Two round wells in a robot's cast arm give access to the screws of its joints. Each needs a lid that keeps dust and fingers out and comes off for service.

The well is Ø92. Round its mouth the casting has a recess, Ø101 and 3.5 mm deep, with four M3 threaded holes on a 90 mm circle, 90° apart, in bosses that reach into the well. Nothing may stand out of the recess, because one lid faces up and gets wiped down and the other faces the work. The screws in the well end at least 15 mm below the recess floor. There is no load beyond a hand leaning on it. The arm is painted white and works indoors. 2,400 a year.

This is a flat disc, so I cut it by laser from DC01 steel and powder coat it white to match the arm. No tool is needed.

The recess sets the thickness. A domed M3 head is 1.65 mm high, which leaves 1.85 mm for the sheet. At 1.52 mm the heads end 0.3 mm below the arm's surface.

The disc is Ø100, which gives 0.5 mm of room all round for the coating and for the casting's tolerance. It rests on a 4 mm wide rim round the well. Four Ø3.4 holes on the 90 mm circle take the screws. The same lid fits both wells.

The model, in CadQuery:

```python
"""Access lid."""

import cadquery as cq

CLEAR = {3: 3.4, 4: 4.5, 5: 5.5, 6: 6.6, 8: 9}
THIN_SHEET = 1.52
LID_D = 100
LID_CIRCLE = 90

result = (
    cq.Workplane("XY")
    .circle(LID_D / 2)
    .polarArray(LID_CIRCLE / 2, 0, 360, 4)
    .circle(CLEAR[3] / 2)
    .extrude(THIN_SHEET)
)
```
